- Closes the side of a robot's round base over a drive wheel, and comes off for service. 600 a year.
- Datum: the base's upright axis at floor level; angles count from straight sideways.
- Neighbouring covers are flush at 261 mm outside radius. The seams lie at ±31 degrees and should be 0.6 mm wide.
- Backing strips behind both seams: outer face at radius 258.
- Four M3 threads behind the strips, pointing outward, at ±29 degrees, 100 and 246 mm up.
- Upper edge: 275 mm; a laser scanner looks out above it.
- The lower edge continues the neighbours' line, from 79 mm at the seams to 86 mm in the middle.
- The wheel's hub reaches out to 235 mm.
- Knocks from furniture; wiping with disinfectant.

This is a single curve with plain edges, so it needs no mould. I cut it flat from 3 mm ABS sheet and bend it hot over a form. That suits a few hundred pieces a year and a part too simple to justify tooling.

Three millimetres fills the step from the strips at 258 mm to the neighbours at 261, so the covers lie flush. The strips also back its edges against knocks. The hub stays 23 mm inside the sheet.

The panel covers 62 degrees, about 282 mm along the curve, and ends 0.3 mm short of each seam's middle. The neighbour does the same, which makes the 0.6 mm gap.

Four countersunk M3 screws hold it, about 9 mm from its edges. Their heads lie 0.1 mm below the curved face, so a cloth does not catch. With those four out, the cover comes off to the side.

The part in CadQuery (millimetres):

```python
"""Side cover. Angles here count from the robot's front (-y) toward +x, so straight sideways is 90."""

from math import cos, degrees, radians, sin
import cadquery as cq

BASE_R = 261
SKIN = 3  # wall of covers and shells
SEAM = 0.6  # gap between covers
COVER_EDGE = (62, 86)
RIM_Z = 275
SEAM_ANGLE, POST_ANGLE = 59, 61
COVER_SCREW_Z = (100, 246)
CLEAR = {3: 3.4, 4: 4.5, 5: 5.5, 6: 6.6, 8: 9}
SUNK_HEAD = 2.24  # ISO 10642, in diameters
SUNK_DEPTH = 0.1  # of a countersunk head under a curved face


def outward(angle):
    return cq.Vector(sin(radians(angle)), -cos(radians(angle)), 0)


def radial(angle, r, z):
    """A plane that looks out from the robot's axis, with its y upward."""
    out = outward(angle)
    return cq.Plane(out * r + cq.Vector(0, 0, z), outward(angle + 90), out)


def countersink(m, depth, sunk=SUNK_DEPTH):
    """Clearance hole with a 90 degree seat for ISO 10642 heads."""
    head, r = SUNK_HEAD * m / 2, CLEAR[m] / 2
    return (
        cq.Workplane("XZ")
        .polyline([(0, 0.5), (head, 0.5), (head, -sunk), (r, r - head - sunk), (r, -depth), (0, -depth)])
        .close()
        .revolve(360, (0, 0, 0), (0, 1, 0))
        .val()
    )


def curved_wall(r, start, span, low, high):
    """A wall of cover thickness round the robot's axis, r outside."""
    plane = cq.Plane((0, 0, 0), outward(start), outward(start - 90))
    return (
        cq.Workplane(plane)
        .polyline([(r - SKIN, low), (r, low), (r, high), (r - SKIN, high)])
        .close()
        .revolve(span, (0, 0, 0), (0, 1, 0))
    )


def sweep_edge(front, side):
    """Trims a base panel to an edge that runs from one height at the front to another at the sides."""
    return (
        cq.Workplane("XZ")
        .moveTo(-BASE_R - 1, side)
        .threePointArc((0, front), (BASE_R + 1, side))
        .lineTo(BASE_R + 1, 0)
        .lineTo(-BASE_R - 1, 0)
        .close()
        .extrude(BASE_R + 1, both=True)
    )


SIDE_COVER_SEATS = [radial(a, BASE_R, z) for a in (POST_ANGLE, 180 - POST_ANGLE) for z in COVER_SCREW_Z]


def base_panel(middle, half):
    gap = degrees(SEAM / BASE_R)
    wall = curved_wall(BASE_R, middle - half + gap / 2, 2 * half - gap, min(COVER_EDGE) - 1, RIM_Z)
    return wall.cut(sweep_edge(*COVER_EDGE))


cover = base_panel(90, 90 - SEAM_ANGLE)
hole = countersink(3, SKIN + 1)
for seat in SIDE_COVER_SEATS:
    cover = cover.cut(cq.Workplane(obj=hole.moved(cq.Location(seat))))

result = cover
```
